Across the closed end of a robot's battery tunnel, a support must hold the socket that the battery plugs into, against up to 100 N of plugging force. The tunnel is an aluminium tube 88 mm wide with 4 mm walls; measured from the socket's centre, its end has M2.5 threads at 42 mm to either side, the socket's body is 24 × 10 mm and reaches 8 mm into the tunnel, and its ears lie outside with M3 screws at ±17 mm. An air duct passes 3.2 mm outside the tube's end, and 4,000 robots a year need one each.

With 3.2 mm of room this has to be a flat plate, so I cut it by laser from 3 mm 5052 sheet. The window, 24.6 × 10.6 mm, leaves 0.3 mm all round the socket.

The plate is 44 mm high. Pushing with 100 N puts 50 N on each ear, 25 mm from the tube's screw, so the plate bends with 1,250 N mm. Beside the window 33.4 mm of its height is left, and the stress is 1,250/(33.4 × 3²/6) = 25 MPa, which is low for this alloy.

The tube's screws are countersunk to clear the duct. Their heads need 5.6 mm, and on a plate as wide as the tube they would break through the edge, only 2 mm away. So the plate is 92 mm wide, which leaves 1.2 mm beside each countersink. The M3 threads are tapped straight through the sheet.

CAD program (FreeCAD, mm):

```python
"""Bay end."""

import FreeCAD as App
import Part
from FreeCAD import Vector

BOTH = (1, -1)

BAY = (-32, 56, 77, 205)  # the battery bay's tube: x0, x1, z0, z1
BAY_WALL = 4
BAY_END = (BAY[1] - BAY[0], 44, 3)
BAY_END_SCREWS = [(s * (BAY_END[0] - BAY_WALL) / 2, 0) for s in BOTH]
BAY_END_CLEAR = 2.9
BAY_END_SINK = 5.6
SOCKET = (24, 10, 8)
SOCKET_SCREWS = [(s * 17, 0) for s in BOTH]
SOCKET_THREAD = 3


def rounded_block(length, width, height, radius):
    """A block centred on Z, standing on z = 0, with rounded upright edges."""
    block = Part.makeBox(length, width, height, Vector(-length / 2, -width / 2, 0))
    upright = [e for e in block.Edges if e.BoundBox.ZLength > height / 2]
    return block.makeFillet(radius, upright)


def bay_end_works():
    """The room that the tools leave."""
    out = []
    for x, y in SOCKET_SCREWS:
        out.append(Part.makeCylinder(SOCKET_THREAD / 2, BAY_END[2], Vector(x, y, 0)))
    sink_depth = (BAY_END_SINK - BAY_END_CLEAR) / 2
    for x, y in BAY_END_SCREWS:
        out.append(Part.makeCylinder(BAY_END_CLEAR / 2, BAY_END[2], Vector(x, y, 0)))
        out.append(Part.makeCone(BAY_END_CLEAR / 2, BAY_END_SINK / 2, sink_depth, Vector(x, y, BAY_END[2] - sink_depth)))
    return out


def bay_end_blank():
    end = rounded_block(BAY_END[0] + 4, BAY_END[1], BAY_END[2], 3)
    return end.cut(rounded_block(SOCKET[0] + 0.6, SOCKET[1] + 0.6, BAY_END[2], 1))


piece = bay_end_blank()
for work in bay_end_works():
    piece = piece.cut(work)

result = piece
Part.show(result)
```
